A drone's left wing is bonded from short lengths threaded on carbon tubes. This one lies just inside the tip and carries the outer half of the aileron. Datum: aircraft centreline and nose tip at ground level; x left, y aft, z up, mm.

- Ends: x 1476 and 1854, both bonded
- Section: leading edge y 753 to 776, trailing edge 946 to 936, thickness 28 to 22
- Main tube: Ø21.9 at y 800, z 389, ending at x 1570
- Rear tube: Ø9.9 at y 868, z 389, right through
- The panel must slide on both tubes as it warms
- Aileron: hinge line y 895, z 388; Ø2 wire fed from the tip; hinges at x 1586 and 1806; 20° each way
- Tip: Ø5 peg, standing out 4, at y 810, z 389
- Lift: about 70 N at 3 g
- 60 a year, outdoors

Skin, ribs, tube bores and hinge lugs come out as one PA12 powder print, so the hinge line needs no jig.

The skin is 1.0 mm. Ribs of 1.5 mm at x 1560 and 1700 and 2 mm end ribs hold its shape, and thin stringers under the top skin, three as far as x 1560 and two from there on, delay buckling when lift puts it in compression. Openings in every rib let the powder out.

The tube bores have 0.3 mm of clearance and no glue, since nylon grows with heat and carbon hardly does. The main tube ends in an open bay, 9 mm past the rib at x 1560, so it stays in that rib and meets nothing as the nylon grows and shrinks.

Behind a closing web, a round cove clears the aileron's nose by 1 mm. Two lugs, 4 mm wide, cross it. Their 2.3 mm holes open in funnels toward the tip, so that the wire finds its way in blind. A 5.3 mm hole in the outer rib takes the tip's peg.

CAD program (build123d, mm):

```python
"""Left outer panel."""

import math
from bisect import bisect
from functools import cache
from build123d import *

SPAN = 4005
LENGTH = 2263
BOND = 0.3  # room round a tube in a printed bore, on the diameter; here it is left free of glue
SLIDE = 0.3  # play of a plug-in joint in a printed bore
GAP = 0.5  # round hatches, lids and control surfaces
LEAD = 0.6  # lead-in at the mouth of a bore
GROWTH = 5  # end room of a tube or wire that a skin slides on, for 40 K either way
FAR = 700  # reach of a cut that goes right through
WEB = 2
PEG_D = 5
CENTRE_WING = [(30, 575, 1088, 40, 17, 383, 357), (110, 599, 1048, 42, 16, 384, 363), (189, 633, 1009, 42, 13, 383, 371),
               (260, 659, 993, 41, 12, 382, 376), (330, 676, 982, 41, 11, 382, 379), (445, 692, 974, 40, 10, 381, 381),
               (563, 700, 970, 40, 10, 381, 381), (718, 708, 966, 40, 10, 381, 381)]
OUTER_WING = [CENTRE_WING[-1], (1854, 776, 936, 22, 6, 384, 384)]
WING_TIP = [OUTER_WING[-1], (1890, 785, 937, 20, 6, 385, 385), (1930, 812, 941, 16, 4, 388, 388), (1965, 856, 947, 10, 2, 392, 392),
            (1990, 908, 952, 5, 1, 396, 396), (SPAN / 2, 942, 955, 2, 0, 398, 398)]
EDGE_T = 1.0
AILERON_X = 1097
MID_X = 1476
TIP_X = WING_TIP[0][0]
WING_WALL = 1.0
RIB_T = 1.5
RIBS = (315, 441, 845, 970, 1175, 1330, 1560, 1700)
STRINGER_T, STRINGER_H = 0.8, (10, 6)  # under the upper and on the lower skin
STRINGERS, AILERON_STRINGERS = ((668, 700, 730, 776, 800, 828, 856, 888, 918), (715, 776, 843, 895)), ((776, 828, 856), ())
SPAR_Y, REAR_SPAR_Y, SPAR_Z, DUCT_Y, DUCT = 800, 868, 389, 838, (38, 13)
OUTER_SPAR = (21.9, 20)
REAR_SPAR = (9.9, 8)
OUTER_SPAR_X = (1000, 1570)
TIP_PEG_Y = 810
AILERON = dict(rows=OUTER_WING, y=895, z=388, ends=(AILERON_X, TIP_X), lugs=(1146, 1366, 1586, 1806), fixed=1366, horn=1255)
HINGE_WIRE = 2
HINGE_LUG = 4
HINGE_LUG_R = 3.5
BUSH_SEAT = 3.6
UP = (0, 0, 1)
AFT = (0, 1, 0)
LEFT = (1, 0, 0)
RIGHT = (-1, 0, 0)
CUT = Mode.SUBTRACT


def block(x=(-FAR, FAR), y=(-FAR, LENGTH), z=(-FAR, FAR)):
    (x0, x1), (y0, y1), (z0, z1) = sorted(x), sorted(y), sorted(z)
    return Solid.make_box(x1 - x0, y1 - y0, z1 - z0, Plane((x0, y0, z0)))


def about(middle, width):
    return middle - width / 2, middle + width / 2


def rod(start, way, d, length):
    return Solid.make_cylinder(d / 2, length, Plane(start, z_dir=way))


def bore(mouth, way, d, depth, lead=LEAD):
    """A hole from its mouth along way, with a lead-in."""
    outline = Wire.make_polygon([(0, 0, -1), (d / 2 + lead, 0, -1), (d / 2 + lead, 0, 0), (d / 2, 0, lead), (d / 2, 0, depth), (0, 0, depth)])
    return Plane(mouth, z_dir=way) * Solid.revolve(Face(outline), 360, Axis.Z)


def facing(origin, z_dir, x_dir=None):
    return Location(Plane(origin, x_dir=x_dir, z_dir=z_dir))


def between(rows, at):
    """The row at a station, on curves that pass through the given rows and never overshoot them."""
    rates = [[(v - u) / (b[0] - a[0]) for u, v in zip(a, b)] for a, b in zip(rows, rows[1:])]
    slopes = [rates[0], *([2 * p * q / (p + q) if p * q > 0 else 0 for p, q in zip(a, b)] for a, b in zip(rates, rates[1:])), rates[-1]]
    k = min(max(bisect([row[0] for row in rows], at) - 1, 0), len(rows) - 2)
    h = rows[k + 1][0] - rows[k][0]
    t = (at - rows[k][0]) / h
    return [(1 + 2 * t) * (1 - t) ** 2 * a + t * (1 - t) ** 2 * h * p + t * t * (3 - 2 * t) * b + t * t * (t - 1) * h * q
            for a, b, p, q in zip(rows[k], rows[k + 1], slopes[k], slopes[k + 1])]


def stations(start, end, count):
    return [start + (end - start) * k / (count - 1) for k in range(count)]


def solve(rising, low, high):
    for _ in range(24):
        middle = (low + high) / 2
        low, high = (middle, high) if rising(middle) < 0 else (low, middle)
    return low


def skin(row, u):
    """A point of an aerofoil of the NACA four-digit family: u is 0 at the nose, 1 at the upper and -1 at the lower trailing edge."""
    x, front, rear, thick, camber, z_front, z_rear = row
    s = u * u
    half = 5 * thick * (0.2969 * abs(u) - 0.126 * s - 0.3516 * s ** 2 + 0.2843 * s ** 3 - 0.1036 * s ** 4) + EDGE_T / 2 * s
    mid = z_front + (z_rear - z_front) * s + 4 * camber * s * (1 - s) * (1.2 - 0.4 * s)
    return Vector(x, front + (rear - front) * s, mid + math.copysign(half, u))


def under_skin(row, u, wall):
    along = (skin(row, u + 1e-4) - skin(row, u - 1e-4)).normalized()
    return skin(row, u) + Vector(0, along.Z, -along.Y) * wall


def chord_u(row, y):
    return math.sqrt((y - row[1]) / (row[2] - row[1]))


def room_end(row, wall):
    """Where the two skins leave a gap of 1.5 and the solid trailing edge begins."""
    return solve(lambda u: 2 * wall + 1.5 - (skin(row, u) - skin(row, -u)).Z, 0.55, 1)


def foil_section(row, wall=0.0, web=None):
    end = chord_u(row, web) if web else room_end(row, wall) if wall else 1
    points = [under_skin(row, u, wall) for u in stations(-end, end, 25)]
    return Wire([Edge.make_spline(points, parameters=list(range(25))), Edge.make_line(points[-1], points[0])])


def foil(rows, start, end, wall=0.0, web=None):
    """A length of wing along x; with wall the room inside it, which ends at the web's y if there is one."""
    count = 2 if len(rows) == 2 else 9
    sections = []
    for x in stations(start, end, count):
        row = between(rows, x)
        row[1] += wall * (math.hypot(1, between(rows, x + 1)[1] - row[1]) - 1)  # a swept nose needs more wall along the chord
        sections.append(foil_section(row, wall, web))
    return Solid.make_loft(sections, ruled=count == 2)


def cut_each(solids):
    for solid in solids:
        add(solid, mode=CUT)


def nose_radius(surface, x):
    row = between(surface["rows"], x)
    return (skin(row, chord_u(row, surface["y"])) - skin(row, -chord_u(row, surface["y"]))).Z / 2


def web_y(surface, x):
    return surface["y"] - nose_radius(surface, x) - 2 * GAP - 1.5


def cove(surface):
    """What the fixed part gives up for the surface, less the hinge lugs."""
    (start, end), y, z = surface["ends"], surface["y"], surface["z"]
    with BuildPart() as room:
        for x in (start, end):
            radius = nose_radius(surface, x) + 2 * GAP
            with BuildSketch(Plane.YZ.offset(x)):
                with Locations((y, z)):
                    Circle(radius)
                with Locations((y - 0.55 * radius, z)):
                    Rectangle(100, 50, align=(Align.MIN, Align.CENTER))
        loft(ruled=True)
        for x in surface["lugs"]:
            with BuildSketch(Plane.YZ.offset(x)):
                with Locations((y - 8, z)):
                    SlotCenterToCenter(16, 2 * HINGE_LUG_R)
            extrude(amount=HINGE_LUG / 2, both=True, mode=CUT)
    return room.part


def on_hinge(surface, x, way=RIGHT):
    return facing((x, surface["y"], surface["z"]), way)


def bushed(surface):
    return surface["lugs"][:2]


def lug_holes(surface):
    """A bush's seat, or a funnel for the wire, which is fed from the tip."""
    return [on_hinge(surface, x + HINGE_LUG / 2) * bore((0, 0, 0), UP, *((BUSH_SEAT, HINGE_LUG, 0.3) if x in bushed(surface) else (HINGE_WIRE + SLIDE, HINGE_LUG, 1)))
            for x in surface["lugs"]]


def spar_bore(y, tube, start, end, z=SPAR_Z):
    """From its inboard mouth."""
    return facing((start, y, z), LEFT, AFT) * bore((0, 0, 0), UP, tube[0] + BOND, end - start)


def duct(start, end, y=DUCT_Y, z=SPAR_Z, size=DUCT):
    """A slot through a rib, between the spars: the powder runs out through it."""
    with BuildPart() as way:
        with BuildSketch(Plane.YZ.offset(start)):
            with Locations((y, z)):
                SlotOverall(*size)
        extrude(amount=end - start)
    return way.part


def rib_windows(rows, ribs, aft=True):
    """Lightening holes in the nose and the tail of each rib."""
    holes = []
    for x in ribs:
        row = between(rows, x)
        for y in ((row[1] + 0.08 * (row[2] - row[1])), *([REAR_SPAR_Y + 28] if aft else [])):
            upper, lower = skin(row, chord_u(row, y)), skin(row, -chord_u(row, y))
            holes.append(rod((upper + lower) / 2 - Vector(WEB + 1, 0, 0), LEFT, 0.6 * (upper - lower).Z - 2, 2 * WEB + 2))
    return holes


def stringers(rows, ribs, ys):
    """Blades along the inside of the skins, from rib to rib."""
    blades = []
    for side, places, most in zip((1, -1), ys, STRINGER_H):
        for y in places:
            edge = []
            for row in (between(rows, x) for x in ribs):
                if row[1] + 12 < y < row[2] - 30:
                    near, far = (skin(row, way * chord_u(row, y)).Z for way in (side, -side))
                    edge.append(Vector(row[0], y - STRINGER_T / 2, near - side * min(most, abs(near - far) / 3)))
            if len(edge) > 1:
                outside = [point + Vector(0, 0, 40 * side) for point in (edge[-1], edge[0])]
                blades.append(Solid.extrude(Face(Wire.make_polygon(edge + outside)), (0, STRINGER_T, 0)))
    return blades


def wing_length(rows, start, end, inside=(), outside=(), web=None, ribs=RIBS, blades=STRINGERS):
    """A length of wing skin with a rib at each end and ribs between. inside: what stands in its room; outside: what is added to its skin."""
    with BuildPart() as room:
        add(foil(rows, start + WEB, end - WEB, WING_WALL, web))
        add(stringers(rows, ribs_of(start, end, ribs), blades), mode=CUT)
        cut_each([*(block(about(x, RIB_T)) for x in ribs if start < x < end), *inside])
    with BuildPart() as panel:
        add(foil(rows, start, end))
        for solid in outside:
            add(solid)
        add(room.part, mode=CUT)
    return panel.part


def ribs_of(start, end, ribs=RIBS):
    return [start, *(x for x in ribs if start < x < end), end]


def rear_spar_bore(start, end):
    return spar_bore(REAR_SPAR_Y, REAR_SPAR, start, end + 1)


def aileron_panel(start, end, inside=()):
    with BuildPart() as panel:
        add(wing_length(OUTER_WING, start, end, inside, web=web_y(AILERON, start), blades=AILERON_STRINGERS))
        add(cove(AILERON), mode=CUT)
        add([spar_bore(SPAR_Y, OUTER_SPAR, start, min(end + 1, OUTER_SPAR_X[1] + GROWTH)), rear_spar_bore(start, end), *lug_holes(AILERON),
             *(duct(x - WEB - 1, x + WEB + 1, size=(DUCT[0], DUCT[1] - 2)) for x in ribs_of(start, end)), *rib_windows(OUTER_WING, ribs_of(start, end), aft=False)], mode=CUT)
    return panel.part


@cache
def make_left_outer_panel():
    with BuildPart() as panel:
        add(aileron_panel(MID_X, TIP_X))
        add(bore((TIP_X, TIP_PEG_Y, SPAR_Z), RIGHT, PEG_D + SLIDE, WEB + 1), mode=CUT)
    return panel.part


result = make_left_outer_panel()
```
